This folding arm carries one propeller drive of a toy quadcopter. Datum: rotor axis, underside z 0; x outward, y toward the nose when open.

- Hinge post Ø5.6 at (−78.6, −5.7), standing up from below; seats at z 3.77 and 10.85.
- Stops 5.45 from the x axis, 15 outboard of the hinge: front side open, rear side folded 107° back.
- Detent spring nose, radius 1.35, 6 wide, at 160.7° (open) and −92.3° (folded) round the hinge.
- Motor Ø8.5 x 20 along x at z 6, front at x −10.5; must not turn; needs air.
- Bush Ø4 x 2 from z 10; gear Ø16.2 at z 7.5 to 9.2; Ø4.6 stem turns above z 13.3; blades above z 16.9.
- Bottom cover's screws: 1.7 at (−35, 0), z 3; 1.4 at (−9.15, ±4), z 2.35.
- Key on the cover's skirt: 4.5 wide across y 0, x 11.1 to 12, up to z 7.5.
- Optional guards plug in from below: Ø1.5 sockets at (−10.3, ±7.1), up to z 3.6.
- Two 0.8 wires, plug fitted, leave upward near the hinge.
- Lift 0.69 N; landing 5 N at x 4.
- 200,000 yearly.

Motor, gear and bush go in from below, so the arm is an ABS moulding open underneath, with 1 mm walls. The beam is 11 mm wide and 12.8 mm deep. It swells to a 20 mm pod, 15.8 mm high, round the gear.

The root is 7 mm deep, which leaves 0.08 mm between the seats. Its neck is cranked 30° to reach the offset hinge. Two notches in the rim take the spring's nose, and a 2.1 mm bulkhead at x −62.6 backs the walls where the stops strike.

Four crush ribs stand 0.1 mm into the motor's room and grip the can. Six slots above it let air through. The bush is pressed into a 3.96 mm bore, and a Ø5.4 well in the pod's top clears the turning stem.

The wires enter sideways through a slit in the root's rim, so the plug needn't pass a hole. The slit is 0.9 mm wide at the top and 1.6 mm at the bottom, because the mould's halves shut there on a 3° lean.

The part in CadQuery (millimetres):

```python
"""Front right arm."""

import math
import cadquery as cq

WALL = 1.0
DRAFT = 0.75
FILLET = WALL / 2               # in the inside corners of walls, ribs and bosses
SHUT = 3                        # lean of the steps and slits at which a mould's halves shut on each other
PLAY = 0.1
PILOT = 1.35
BOSS = 3.8
SMALL_PILOT = 1.1
FRONT = dict(heading=-19.3, fold=107)
REACH, CRANK, NECK_ANGLE = 78.6, 5.7, 30
ARM_W, ARM_H = 11.0, 12.8
ROOT_R, ROOT_LOW, ROOT_TOP = 6.3, 3.8, 10.8
ROOT_RIBS = [(205, 5.8), (284, 8.2), (315, 15.0)]            # heading and length from the hinge
BULKHEAD_X, WIRE_Y, WIRE_Z = -62.6, 0.0, 5.9            # the wall that backs the fold's stops, and the wires' way under it
RAMP_X, RAMP_RUN, RAMP_SKEW = -49.5, 6.0, 0.5          # the underside rises to the root
STEP_X, STEP_RUN, STEP_SKEW = -51.5, 7.0, 0.85          # the back falls to the root
POD_R, POD_X, POD_H, POD_LEDGE, POD_END = 10.0, 0.4, 15.8, 7.6, 13.2
SLOTS, SLOT_X, SLOT_PITCH, SLOT_L, SLOT_W, SLOT_Y = 3, -13.3, 5.8, 4.2, 1.9, 2.25
GUARD_X, GUARD_Y = -10.3, 7.0                           # sockets for the optional guards
LUG_X, LUG_Y = 8.2, 5.6
COVER_T = 1.15
COVER_SCREW_X = -35.0
COVER_BOSS = 3.0
KEYHOLE_W, KEYHOLE_Z = 5.0, 3.7                         # the window in the pod's end, into which the cover's skirt is keyed
POD_SCREW = (-9.15, 4.0)
POD_SCREW_Z = 1.2
POD_BOSS = POD_SCREW_Z + COVER_T
POST_D = 5.6
POST_DRAFT = 0.6
POST_PLAY = 0.2
WIRE_R = 4.6
WIRE_ANGLE = 155
WIRE_SLIT = 1.0
NOTCH = 0.6                                             # detent
LEAF_T = 0.25
LEAF_R = 1.1
MOTOR_D = 8.5
MOTOR_L = 20.0
MOTOR_X = -10.5
MOTOR_Z = 6.0
SADDLES = (-16.2, -27.8)
RIB_GRIP, RIB_W, RIB_H = 0.1, 0.8, 2.8          # four crush ribs on the arm's walls stand so far into the can's room, and keep it from turning
BUSH_D = 4.0
BUSH_L = 2.0
TOP_BUSH = 10.0
WELL_D, WELL_FLOOR = 5.4, TOP_BUSH + BUSH_L + WALL      # the well in the pod's dome, in which the propeller seat turns


def shifted(points, inset):
    """The corners of an anticlockwise outline, moved inward."""
    corners, moved = [cq.Vector(*p[:2]) for p in points], []
    for k, here in enumerate(corners):
        before, after = here - corners[k - 1], corners[(k + 1) % len(corners)] - here
        a, b = (cq.Vector(-way.y, way.x).normalized() for way in (before, after))
        moved.append(here + (a + b) * (inset / (1 + a.dot(b))))
    return moved


def outline(points, inset=0.0, plane="XY"):
    """A closed wire within anticlockwise corners (x, y) or (x, y, radius)."""
    corners, bends = shifted(points, inset), []
    for k, here in enumerate(corners):
        a, b = (here - corners[k - 1]).normalized(), (corners[(k + 1) % len(corners)] - here).normalized()
        turn = math.atan2(a.cross(b).z, a.dot(b))
        radius = max(points[k][2] - math.copysign(1, turn) * inset, 0.3) if len(points[k]) > 2 else 0
        run = radius * math.tan(abs(turn) / 2)
        middle = here + (b - a) * (run / 2 / (1 + math.cos(turn / 2)))
        bends.append((here - a * run, middle, here + b * run))
    last = bends[-1][2]
    wire = cq.Workplane(plane).moveTo(last.x, last.y)
    for start, middle, end in bends:
        if (start - last).Length > 1e-6:
            wire = wire.lineTo(start.x, start.y)
        if (end - start).Length > 1e-6:
            wire = wire.threePointArc((middle.x, middle.y), (end.x, end.y))
        last = end
    return wire.close()


def whole(half):
    """An outline from its +x half."""
    return [*half, *((-p[0], *p[1:]) for p in reversed(half))]


def oblong(x0, x1, y0, y1, radius=0):
    return [(*p, radius) if radius else p for p in ((x0, y0), (x1, y0), (x1, y1), (x0, y1))]


def prism(points, z0, z1, inset=0.0, draft=DRAFT):
    """An outline drawn from z0 to z1; the draft narrows it on the way."""
    solid = outline(points, inset).extrude(abs(z1 - z0), taper=draft)
    return (solid if z1 > z0 else solid.mirror("XY")).translate((0, 0, z0))


def block(x0, x1, y0, y1, z0, z1, draft=0, radius=0):
    return prism(oblong(x0, x1, y0, y1, radius), z0, z1, draft=draft)


def peg(x, y, d, z0, z1, draft=DRAFT):
    """A round boss or hole of diameter d at z0; the draft narrows it toward z1."""
    length, foot, way = abs(z1 - z0), cq.Vector(x, y, z0), cq.Vector(0, 0, math.copysign(1, z1 - z0))
    taper = length * math.tan(math.radians(draft))
    if draft:
        return cq.Workplane(obj=cq.Solid.makeCone(d / 2, d / 2 - taper, length, foot, way))
    return cq.Workplane(obj=cq.Solid.makeCylinder(d / 2, length, foot, way))


def pilot(x, y, z0, z1):
    """The cored hole of a tapping screw that enters at z0."""
    return peg(x, y, PILOT + 0.08, z0, z1, 0.6)


def lead_in(x, y, d, z, way, size=0.3):
    """The chamfer at the mouth z of a hole that runs up (1) or down (-1)."""
    return peg(x, y, d + 2 * size + 0.2, z - way * 0.1, z + way * (size + 0.1), 45)


def lean(height):
    """How far a shut-off of this height leans."""
    return height * math.tan(math.radians(SHUT))


def sharp_edges(body, where):
    """The edges on a body's sharp outside corners whose middles pass the test where(x, y, z)."""
    solid, edges = body.val(), []
    for edge in body.edges().vals():
        middle = edge.positionAt(0.5)
        if where(*middle.toTuple()):
            n = [face.normalAt(middle) for face in edge.ancestors(solid, "Face").Faces()]
            if n[0].dot(n[-1]) < 0.8 and not solid.isInside(middle + (n[0] - n[-1]) * 0.02):
                edges.append(edge)
    return body.newObject(edges)


def along_x(points, x0, x1):
    """An outline (y, z) drawn from x0 to x1."""
    return outline(points, plane="YZ").extrude(x1 - x0).translate((x0, 0, 0))


def turned(points):
    """A body of revolution about z from its section (r, z)."""
    return outline(points, plane="XZ").revolve(360, (0, 0, 0), (0, 1, 0))


def polar(origin, *steps):
    """A point reached from origin by steps of (length, heading)."""
    return (origin[0] + sum(r * math.cos(math.radians(a)) for r, a in steps), origin[1] + sum(r * math.sin(math.radians(a)) for r, a in steps))


def at_hinge(solid, heading):
    """Moves a feature to the hinge, with its x along the heading."""
    return solid.rotate((0, 0, 0), (0, 0, 1), heading).translate((-REACH, CRANK, 0))


def arm_plan():
    """The beam with its cranked root, on the side +y."""
    half, hinge, slant = ARM_W / 2, (-REACH, CRANK), math.radians(NECK_ANGLE)
    knee = lambda y, side: (-REACH + (side * ROOT_R - (y - CRANK) * math.cos(slant)) / math.sin(slant), y, 8)
    heel = [(*polar(hinge, (ROOT_R, 180 - NECK_ANGLE), (ROOT_R, side * 90 - NECK_ANGLE)), ROOT_R) for side in (1, -1)]
    return [(-3, -7.9), (-3, 7.9), (-20, half, 40), knee(half, 1), *heel, knee(-half, -1), (-20, -half, 40)]


def pod_plan():
    """An egg: a large circle round the rotor and a smaller one outboard."""
    small = 7.6
    slant = math.asin((POD_R - small) / (POD_END - small - POD_X))
    inner, outer = POD_R * math.tan(math.pi / 4 + slant / 2), small * math.tan(math.pi / 4 - slant / 2)
    return [(POD_X - POD_R, -inner, POD_R), (POD_END, -outer, small), (POD_END, outer, small), (POD_X - POD_R, inner, POD_R)]


def skewed(side, skew, inset=0.0):
    """A side view (x, z) drawn across the arm at a slant."""
    face = cq.Face.makeFromWires(outline(side, inset, "XZ").val())
    solid = cq.Solid.extrudeLinear(face, cq.Vector(80 * skew, 80, 0))
    return cq.Workplane(obj=solid).translate((-40 * skew, -40, 0))


def under_arm():
    """All that lies under the arm's underside."""
    side = [(-130, -50), (60, -50), (60, 0), (RAMP_X, 0), (RAMP_X - RAMP_RUN, ROOT_LOW), (-130, ROOT_LOW)]
    return skewed(side, RAMP_SKEW)


def arm_body(inset):
    """The arm and its pod, less a wall of inset; the room inside is open below."""
    low, slope = -2.0 * bool(inset), math.tan(math.radians(DRAFT))
    body = prism(arm_plan(), low, ARM_H - inset, inset + low * slope)
    if not inset:
        body = body.faces(">Z").edges().fillet(1.4)
    body = body.cut(skewed([(-130, ROOT_TOP), (STEP_X - STEP_RUN, ROOT_TOP), (STEP_X + STEP_RUN, 2 * ARM_H - ROOT_TOP), (-130, 20)], STEP_SKEW, -inset))
    if inset:
        body = sharp_edges(body, lambda x, y, z: z > POD_LEDGE).fillet(1.6 - inset)
    r = POD_R - 0.2 - inset
    dome = turned([(0, 4), (r + 0.05, 4), (r - 0.2, POD_H - inset, 3.4 - inset), (0, POD_H - inset)])
    return body.union(prism(pod_plan(), low, POD_LEDGE - inset, inset + low * slope)).union(dome.translate((POD_X, 0, 0)))


def notch_headings():
    """Where the detent's nose, which points out of the body, meets the rim of an arm cranked to +y."""
    return [180 - FRONT["heading"] - fold for fold in (0, FRONT["fold"])]


def keyhole():
    half = KEYHOLE_W / 2 + lean(1.5)
    return block(POD_R + 0.4, POD_END + 2, -half, half, POD_LEDGE + 1, KEYHOLE_Z, SHUT)


def cooling_slots(z0, z1):
    return [block(x - SLOT_L / 2, x + SLOT_L / 2, y - SLOT_W / 2, y + SLOT_W / 2, z0, z1, radius=0.5)
            for x in (SLOT_X - k * SLOT_PITCH for k in range(SLOTS)) for y in (-SLOT_Y, SLOT_Y)]


def motor_room():
    return cq.Workplane("YZ", origin=(MOTOR_X - MOTOR_L, 0, MOTOR_Z)).circle(MOTOR_D / 2).extrude(MOTOR_L)


def motor_ribs():
    """The pointed ribs at the ends of the arm's saddles, between which the can is pressed; they lead it in from below."""
    y, low, top = MOTOR_D / 2 - RIB_GRIP, MOTOR_Z - RIB_H / 2, MOTOR_Z + RIB_H / 2
    side = [(y, top), (y, low + 1), (y + 0.35, low), (y + WALL, low), (y + WALL, top)]
    plan = [(0, y), *whole([(RIB_W / 2, y + RIB_W / 2), (RIB_W / 2, y + WALL)])]
    rib = prism(plan, low, top, draft=0).intersect(along_x(side, -RIB_W, RIB_W))
    return [r.translate((x, 0, 0)) for x in SADDLES for r in (rib, rib.mirror("XZ"))]


def hinge_bore():
    """The bore and its lead-in: a front arm goes down over its post."""
    return [peg(-REACH, CRANK, POST_D + POST_PLAY + 0.02, ROOT_LOW - 1, ROOT_TOP + 1, POST_DRAFT), lead_in(-REACH, CRANK, POST_D + POST_PLAY, ROOT_LOW, 1, 0.2)]


def wire_way():
    """The wires' hole in the root's top, and the slit through the rim by which they are laid in with their plug on."""
    half = WIRE_SLIT / 2 + lean(ROOT_TOP - ROOT_LOW)
    return [at_hinge(block(WIRE_R - 0.6, WIRE_R + 0.6, -1.1, 1.1, ROOT_TOP - 1.2, ARM_H, radius=0.55), WIRE_ANGLE),
            at_hinge(block(WIRE_R - 0.3, ROOT_R + 1, -half, half, ROOT_LOW - 1, ROOT_TOP + 1, SHUT), WIRE_ANGLE)]


def pod_screws():
    return [(POD_SCREW[0], way * POD_SCREW[1]) for way in (-1, 1)]


def root_rib(width, x0, x1):
    """A rib along x that hangs from the roof of an arm's root, with a fillet on each side."""
    roof_z, half = ROOT_TOP - WALL + 0.02, width / 2
    return along_x(whole([(half - 0.03, ROOT_LOW), (half + 0.04, roof_z, FILLET), (half + 0.55, roof_z), (half + 0.55, ARM_H)]), x0, x1)


def arm_room():
    """The room inside the arm, less its ribs, walls and bosses."""
    hinge, top = (-REACH, CRANK), ARM_H + 1
    back = MOTOR_X - MOTOR_L
    inside = arm_body(WALL)
    for boss in [peg(*hinge, POST_D + 2.2, top, ROOT_LOW, POST_DRAFT), peg(COVER_SCREW_X, 0, BOSS + 0.2, top, COVER_BOSS),
                 peg(0, 0, 9.4, POD_H, POD_H - 1.6), peg(0, 0, WELL_D + 2.1, POD_H, WELL_FLOOR - WALL), peg(0, 0, BUSH_D + 2.1, POD_H, TOP_BUSH)]:
        inside = inside.cut(boss)
    inside = sharp_edges(inside, lambda x, y, z: z > POD_LEDGE and math.dist((x, y), hinge) < POST_D).fillet(FILLET)
    for angle, length in ROOT_RIBS:
        inside = inside.cut(at_hinge(root_rib(1.05, 0, length), angle))
    wire_slot = along_x([(WIRE_Y - 0.6, 0), (WIRE_Y + 0.6, 0), (WIRE_Y + 0.5, WIRE_Z + 1.1, 0.45), (WIRE_Y - 0.5, WIRE_Z + 1.1, 0.45)], -70, -55)
    bulkhead = root_rib(2.1, -8, 8).rotate((0, 0, 0), (0, 0, 1), 90).translate((BULKHEAD_X, 0, 0))
    inside = inside.cut(bulkhead.cut(wire_slot))
    # the motor's saddles and end walls, and the bosses of the cover's screws
    for x in SADDLES:
        inside = inside.cut(block(x - 0.55, x + 0.55, -8, 8, top, MOTOR_Z, 0.6))
    window = along_x([(-2.5, 0), (2.5, 0), (2.3, MOTOR_Z + 2.3, 2), (-2.3, MOTOR_Z + 2.3, 2)], -20, 0)
    inside = inside.cut(block(MOTOR_X - 0.03, MOTOR_X + 1.15, -8, 8, top, POD_BOSS + 0.1, 0.6).cut(window))
    inside = inside.cut(block(back - 1.1, back + 0.02, -8, 8, top, MOTOR_Z + 2, 0.6))
    for p in pod_screws():
        inside = inside.cut(peg(*p, 3.2, top, POD_BOSS, 0.5))
    inside = sharp_edges(inside, lambda x, y, z: z > MOTOR_Z + PLAY and COVER_SCREW_X - 3 < x < SADDLES[1] + 1).fillet(FILLET)
    return sharp_edges(inside, lambda x, y, z: z > MOTOR_Z + PLAY and abs(x - SADDLES[0]) < 1).fillet(0.3)


def plain_arm():
    """What all four arms share."""
    part = arm_body(0)
    guard = turned([(0, 4), (1.45, 4), (1.35, ARM_H - 0.4, 0.8), (0, ARM_H - 0.4)])
    lug = turned([(0, POD_LEDGE - 0.5), (1.55, POD_LEDGE - 0.5), (1.45, 12.2, 0.5), (0, 12.2)])
    for way in (-1, 1):
        part = (
            part.union(peg(GUARD_X, way * GUARD_Y, 3.8, 0, 4.7))
            .union(guard.translate((GUARD_X, way * GUARD_Y, 0)))
            .union(lug.translate((LUG_X, way * LUG_Y, 0)))
        )
    part = part.cut(arm_room()).cut(under_arm())
    for hole in [*cooling_slots(ARM_H - 1.5, ARM_H + 1), keyhole(), peg(0, 0, 7.6, POD_H + 1, POD_H - 0.6, 10), peg(0, 0, WELL_D, POD_H, WELL_FLOOR), motor_room()]:
        part = part.cut(hole)
    for y in (-GUARD_Y - 0.1, GUARD_Y + 0.1):
        part = part.cut(peg(GUARD_X, y, 1.5, -1, 3.6, 0))
    # bores of the bush and the screws, and the wires' way out
    for hole in [peg(0, 0, BUSH_D - 0.04, TOP_BUSH, TOP_BUSH + BUSH_L, 0), peg(0, 0, 2.4, TOP_BUSH, POD_H, 0), pilot(COVER_SCREW_X, 0, COVER_BOSS, 10),
                 *(peg(*p, SMALL_PILOT + 0.05, POD_BOSS, 7, 0.5) for p in pod_screws()), *wire_way()]:
        part = part.cut(hole)
    for rib in motor_ribs():
        part = part.union(rib)
    return part


def notches():
    return [polar((-REACH, CRANK), (ROOT_R - 0.1 - NOTCH + LEAF_R + LEAF_T, heading)) for heading in notch_headings()]


rim = peg(-REACH, CRANK, 2 * ROOT_R - 1.2, ROOT_LOW, ROOT_TOP - 0.5, 0)
part = plain_arm()
# the detent's two notches, backed from inside, with a lead-in for its spring
notch = 2 * (LEAF_R + LEAF_T) + 0.1
for p in notches():
    part = part.union(peg(*p, 4.5, ROOT_TOP, ROOT_LOW).intersect(rim))
for hole in [*(peg(*p, notch, ARM_H, ROOT_LOW - 1) for p in notches()), *hinge_bore()]:
    part = part.cut(hole)
for p in notches():
    part = part.cut(lead_in(*p, notch - 0.15, ROOT_LOW, 1, 0.45))

result = part.mirror("XZ")
```
